Back half of the insulating case of a mains energy meter; 100,000 a year, -10 to 40 °C. Datum: centre of its back, z forward, terminals at -y.

- Front half: 54 x 103, joint at z 15.6, catch floors at x ±25.4, y -36.6, z 21; 2.2 screws from behind at (±21, 28).
- Main board: z 4 to 5.6. Display board: underside z 20.6, 2.2 screws at (-20.2, 43.6), (3.5, 43.6).
- On the main board: terminal housing, its face 44.6 wide, y -50 to -48.4, from z 5.6; display frame's legs at (±23.5, -10), (±23.5, 8).
- Openings across the joint: wires 6.4 wide, pitch 11.2, from z 7.3; jack 6.5 bore, 8 hexagon, x -12.7, z 15.6; socket 14.4 wide, x 14.1, from z 4.5.
- Mounting deck behind, 2.4 thick, y -42.5 to 48.5. Slots 3.3 wide end at (±14.5, -28), (±16, 35); entries 7.5 higher, 2.1 wider outward.
- Its sprung teeth reach x -26.05 (y 8.1, z 8.3 to 11) and 26.35 (y 5.7, z 4.3 to 7).

Either end may be pulled forward with 50 N.

A flame-rated insulating shell at this volume points to injection moulding in PC V0, with 2 mm walls. Every port crosses the joint, so board, jack and socket are laid in from the front. A 1.5 mm lip aligns the halves.

Two hooks with barbs hold the terminal end, overlapping the catch floors by about 0.6 mm; the screws hold the other end and clamp the main board on its seats. Posts 5 mm across carry the display board and are cored from behind. Two ribs keep the jack's hexagon from turning.

Four feet, 3 x 7 mm, pass the deck's slots and hook under it with 2 mm toes and 0.1 mm of play. A 50 N pull at the terminal end, pivoting on the deck's upper edge, loads the lower pair with 50 × 100 / 76.5 = 65 N. That is 33 N a toe, or about 14 MPa at its root. Grooves in the sides take the teeth. Slides form the barbs, grooves and toes.

The model, in CadQuery:

```python
"""Rear shell."""

import math
import cadquery as cq

SIDES = (-1, 1)
WIDTH, LENGTH, CORNER, EDGE = 54, 103, 3, 1.2
SEAM = 15.6
WALL, RIB, LIP, BLEND, DRAFT = 2, 1.2, 1.5, 0.8, 1
INNER_X = WIDTH / 2 - WALL
INNER_Y = LENGTH / 2 - WALL
NOTCH_Y = -36.6
NOTCH_Z = 21
HOOK_X, HOOK_W, HOOK_H, BARB = 25.2, 4, 1.7, 0.85  # snap hooks for the front half's catch floors
SNAP_PLAY = 0.2  # under each barb and tooth
CASE_SCREWS = [(s * 21, 28) for s in SIDES]
DISPLAY_SCREWS = [(-20.2, 43.6), (3.5, 43.6)]
BOSS, PILOT, PILOT_L, SCREW_HOLE, HEAD_ROOM, HEAD_SEAT = 5, 1.9, 9.2, 2.4, 4.7, 2.6  # for 2.2 thread-forming screws
FRAME_LEGS = [(s * 23.5, y) for s in SIDES for y in (-10, 8)]
POLES = [11.2 * (i - 1.5) for i in range(4)]
PORT_W, PORT_Z = 6.4, (7.3, 19)
FACE_Y = -50
CAGE_W = 8.5
BLOCK_W = 44.6
SMA_X = -12.7
SMA_AF = 8
SMA_HOLE = 6.5
CT_X = 14.1
CT_BODY = (11.1, 12)
CT_W = 14.4
COLLAR_T = 1.1
MAIN_Y = (-43, 49)
MAIN_Z = 4
MAIN_T = 1.6
DISPLAY_Z = 20.6
MAIN_TOP = MAIN_Z + MAIN_T
BASE_H = 7
RAIL_Z = 4.6
FEET = [(s * x, y) for s in SIDES for x, y in ((14.5, -28), (16, 35))]  # the pairs differ, so the case goes on one way only
FOOT = (3, 7)
TOE = 2
TOE_Z = RAIL_Z - BASE_H - 0.1
CHEEKS = {-1: dict(x=28.9, y=8.1, top=21.5, thick=3.2, out=6.1, legs=14.3, heel=10, teeth=4, tip=26.05),
          1: dict(x=28.3, y=5.7, top=17.5, thick=2.4, out=4.7, legs=12.4, heel=8.6, teeth=5, tip=26.35)}
TOOTH_PITCH = 3.85
TOOTH_W = 2.1
TOOTH_H = 2.7
TOOTH_DROP = 3.5


def pad(size, z0, z1, *places, r=0, draft=DRAFT):
    """A drafted boss, round or oblong, of that size at z0 and narrowing toward z1."""
    base = cq.Workplane("XY", origin=(0, 0, z0))
    if r:
        outline = base.placeSketch(cq.Sketch().rect(*size).vertices().fillet(r))
    elif isinstance(size, tuple):
        outline = base.pushPoints(places).rect(*size)
    else:
        outline = base.pushPoints(places).circle(size / 2)
    return outline.extrude(z1 - z0, taper=draft)


def wire_ports(z, draft, depth=2 * WALL + 2):
    """One shell's share of the ports, from the seam to z."""
    return pad((PORT_W, depth), SEAM, z, *[(x, -LENGTH / 2) for x in POLES], draft=draft)


def aerial_port(depth=2 * WALL + 1):
    """A bore through the top wall, centred on the seam."""
    return cq.Workplane("XZ", origin=(SMA_X, INNER_Y, SEAM)).circle(SMA_HOLE / 2).extrude(depth / 2, both=True)


def ct_port(way, depth=2 * WALL + 2):
    """One shell's share of the opening for the socket in its surround, up or down from the seam."""
    return pad((CT_W, depth), SEAM, MAIN_TOP + CT_BODY[1] / 2 + way * (CT_BODY[1] / 2 + COLLAR_T), (CT_X, LENGTH / 2), draft=3)


def teeth_span(side):
    """Length of the middle teeth on a cheek, the mounting deck's sprung side, with their play."""
    return (CHEEKS[side]["teeth"] - 3) * TOOTH_PITCH + TOOTH_W + 2 * SNAP_PLAY


def groove(side, depth=1.2):
    """Takes a cheek's teeth. The left one locks the case; the right one's lower end is a ramp, which lets it slide off."""
    c, half = CHEEKS[side], teeth_span(side) / 2
    ramp = 2 if side > 0 else 0
    outline = [(0, half), (depth, half), (depth, -half - ramp), (1, -half - ramp), (0, -half)]
    return (
        cq.Workplane("XY", origin=(0, 0, c["top"] - TOOTH_DROP - TOOTH_H / 2 - BASE_H))
        .polyline([(side * (c["tip"] - 0.1 + u), c["y"] + v) for u, v in outline])
        .close()
        .extrude(TOOTH_H / 2 + SNAP_PLAY, both=True)
    )


shell = pad((WIDTH, LENGTH), SEAM, 0, r=CORNER)
shell = shell.faces("<Z").edges().fillet(EDGE)
shell = shell.faces(">Z").edges().chamfer(0.15)
shell = (
    shell
    .union(pad((WIDTH - WALL - 0.1, LENGTH - WALL - 0.1), SEAM, SEAM + LIP, r=2))  # lip
    .cut(pad((2 * INNER_X - 0.1, 2 * INNER_Y - 0.1), SEAM + LIP, WALL, r=1.2, draft=0.7))
    .edges(cq.selectors.BoxSelector((-WIDTH, -LENGTH, WALL - 0.01), (WIDTH, LENGTH, WALL + 0.01)))
    .fillet(BLEND)
)

# Wire ports and the seat of the terminal housing
shell = (
    shell
    .cut(pad((BLOCK_W + 0.6, 4), SEAM + LIP, SEAM, (0, -INNER_Y)))
    .cut(pad((BLOCK_W + 0.6, 2), SEAM, MAIN_TOP - 0.1, (0, FACE_Y + 0.7), draft=0.5))
    .cut(wire_ports(PORT_Z[0], 0.5))
)

# Aerial and CT ports; two ribs keep the jack from turning
for x, d in ((SMA_X, SMA_HOLE), (CT_X, CT_W)):
    shell = shell.cut(pad((d + 0.1, 4), SEAM + LIP, SEAM, (x, INNER_Y)))
shell = (
    shell
    .cut(aerial_port())
    .cut(ct_port(-1))
    .union(pad((1.6, 3), WALL, SEAM + 2.8, *[(SMA_X + s * (SMA_AF / 2 + 0.7), INNER_Y - 0.9) for s in SIDES], draft=0.5))
    .cut(pad((2 * SMA_AF, 2), SEAM + 2.8, SEAM + LIP, (SMA_X, INNER_Y + 0.85)))
)

# Seats, posts and ribs for the boards
shell = (
    shell
    .union(pad(8, WALL, MAIN_Z, *CASE_SCREWS))
    .cut(pad(HEAD_ROOM, 0, HEAD_SEAT, *CASE_SCREWS))
    .cut(pad(SCREW_HOLE, HEAD_SEAT, MAIN_Z, *CASE_SCREWS, draft=0))
    .union(pad(BOSS, WALL, DISPLAY_Z, *DISPLAY_SCREWS, draft=0.5))
    .cut(pad(PILOT, DISPLAY_Z, DISPLAY_Z - PILOT_L, *DISPLAY_SCREWS, draft=0.5))
    .cut(pad(BOSS - 2 * RIB, 0, DISPLAY_Z - PILOT_L - RIB, *DISPLAY_SCREWS, draft=0.5))
    .union(pad((CAGE_W - 1, RIB), WALL, MAIN_Z, *[(x, MAIN_Y[0] + 1) for x in POLES]))
    .union(pad((4, RIB), WALL, MAIN_Z, *FRAME_LEGS))
    .union(pad((RIB, 5), WALL, MAIN_Z, (CT_X, INNER_Y - 2), (SMA_X, INNER_Y - 2)))
)

for s in SIDES:  # snap hooks and the grooves for the base
    barb = [(HOOK_X - 0.5, SNAP_PLAY), (HOOK_X + BARB, SNAP_PLAY), (HOOK_X + BARB, 0.5), (HOOK_X - 0.1, HOOK_H), (HOOK_X - 0.5, HOOK_H)]
    hook = (
        cq.Workplane("XZ", origin=(0, NOTCH_Y, 0))
        .polyline([(s * x, NOTCH_Z + z) for x, z in barb])
        .close()
        .extrude(HOOK_W / 2 - 0.2, both=True)
    )
    shell = (
        shell
        .cut(pad((3, HOOK_W + 2.4), SEAM + LIP, SEAM, (s * HOOK_X, NOTCH_Y)))
        .union(pad((1.3, HOOK_W), WALL, NOTCH_Z + HOOK_H, (s * (HOOK_X - 0.5), NOTCH_Y), draft=0.5))
        .union(hook)
        .cut(groove(s))
    )

# Four feet hook under the base's deck
shell = shell.union(pad(FOOT, 0, TOE_Z - TOE, *FEET, draft=0.5))
end = FOOT[1] / 2 - 0.1
toe = [(end, 0), (end - 0.04, -TOE), (0.04 - end, -TOE), (-end, -0.4), (1 - end, 0)]
for x, y in FEET:
    shell = shell.union(
        cq.Workplane("YZ", origin=(x, 0, 0))
        .polyline([(y + u, TOE_Z + v) for u, v in toe])
        .close()
        .extrude(math.copysign(FOOT[0] / 2 + TOE, x))
    )

result = shell
```
